Pairs of these wheels roll inside a rubber track belt and straddle its drive lugs. Each sits on a 20 mm axle, between a 28 mm spacer sleeve and a lock nut with a 34.5 mm flange. From the sleeve's end face, the axle's seat runs 17 mm outboard, and a fixed hub tube of 55 mm diameter ends 2 mm inboard. An 8 mm thick rubber tyre, 150 mm across and 30 mm wide, is moulded onto the rim, its middle 14 mm outboard of that face. Shocks reach 3 kN radially. In a pivot turn the lugs can push one wheel sideways with 2 kN, about 70 mm from the axle. It works in mud; 24,000 are needed a year.

At 24,000 a year a die-casting tool pays, and A380 fills thin walls well. The web is therefore 4 mm thick, and the rim 4 mm at the web and 2.9 mm at its edges. The rim's outside falls away by 1.5° on both sides of the parting line so that the die can open.

Sideways load governs. 2 kN at 70 mm is 140 N m, of which about a quarter falls on the worst eighth of the disc. A plain 4 mm web would see more than 800 MPa there. Eight ribs, 4 mm thick and 11.5 mm high, bring it down to about 155 MPa, just inside the alloy's roughly 160 MPa, so this needs a test. The ribs stand on the inboard side, and their height leaves 2.5 mm to the fixed hub tube.

The boss is 18 mm long, 1 mm more than the axle's seat, so the nut clamps the wheel and not the shoulder. Its outer face is 35 mm across to carry the nut's flange. The bore is reamed after casting.

The part in FreeCAD (millimetres):

```python
"""Road wheel. z points outboard from the middle of the rim; the sleeve's end face lies at z = -14."""

import math

import FreeCAD as App
import Part
from FreeCAD import Vector

WHEEL_D = 150
WHEEL_W = 30
WHEEL_X = 59
TYRE_T = 8
WHEEL_WALL, WHEEL_FACE, WHEEL_FACE_D, WHEEL_NOSE_D, WHEEL_DRAFT = 4, 4, 35, 28, 3
WHEEL_RIBS = (8, 4, 11.5)
WHEEL_BEARING = (20, 47, 14)  # 6204
SEAL_SLEEVE_L = 14
BEARING_SPAN = 62


def tan(degrees):
    return math.tan(math.radians(degrees))


def rim_line(d):
    """The rim's outside, which falls away from the parting line to both sides."""
    r = d / 2 - TYRE_T
    edge = r - WHEEL_W / 2 * tan(WHEEL_DRAFT / 2)
    return [(edge, -WHEEL_W / 2), (r, 0), (edge, WHEEL_W / 2)]


def rounded_face(points, corners, radius):
    """A face through the points, with the corners of the given indices rounded; the first point stays sharp."""
    edges, last = [], points[0]
    for i in range(1, len(points)):
        p = points[i]
        if i in corners:
            a = (points[i - 1] - p).normalize()
            b = (points[(i + 1) % len(points)] - p).normalize()
            half = a.getAngle(b) / 2
            start, end = p + a * (radius / math.tan(half)), p + b * (radius / math.tan(half))
            middle = p + (a + b).normalize() * (radius / math.sin(half) - radius)
            edges.append(Part.LineSegment(last, start).toShape())
            edges.append(Part.Arc(start, middle, end).toShape())
            last = end
        else:
            edges.append(Part.LineSegment(last, p).toShape())
            last = p
    edges.append(Part.LineSegment(last, points[0]).toShape())
    return Part.Face(Part.Wire(edges))


d = WHEEL_D
ribs = WHEEL_RIBS

bore, web, rim, nose = WHEEL_BEARING[0] / 2, WHEEL_WALL / 2, d / 2 - TYRE_T - WHEEL_WALL, BEARING_SPAN / 2 + SEAL_SLEEVE_L - WHEEL_X
lip, root = rim + (WHEEL_W / 2 - web) * tan(WHEEL_DRAFT), WHEEL_NOSE_D / 2 - (nose + web) * tan(WHEEL_DRAFT)
count, thick, high = ribs
flank = [(WHEEL_WALL, 0), (WHEEL_WALL, 0.2 - web), (thick / 2 + high * tan(WHEEL_DRAFT), 0.2 - web), (thick / 2, -web - high)]

section = [(bore, nose), (WHEEL_NOSE_D / 2, nose), (root, -web), (rim, -web), (lip, -WHEEL_W / 2), *rim_line(d), (lip, WHEEL_W / 2), (rim, web),
           (WHEEL_FACE_D / 2 + 2, web), (WHEEL_FACE_D / 2, WHEEL_FACE), (bore, WHEEL_FACE)]
corners = [i for i, (x, z) in enumerate(section) if abs(abs(z) - web) < 1e-6]
dish = rounded_face([Vector(x, 0, z) for x, z in section], corners, 1.5).revolve(Vector(0, 0, 0), Vector(0, 0, 1), 360)

# on the inboard side
outline = [(-x, z) for x, z in flank] + flank[::-1]
corners = [i for i, (x, z) in enumerate(outline) if z > -web and abs(x) < WHEEL_WALL - 1]
rib = rounded_face([Vector(bore + 2, x, z) for x, z in outline], corners, 1).extrude(Vector(rim - bore, 0, 0))
dish = dish.fuse([rib.rotated(Vector(0, 0, 0), Vector(0, 0, 1), k * 360 / count) for k in range(count)]).removeSplitter()

result = dish
Part.show(result)
```
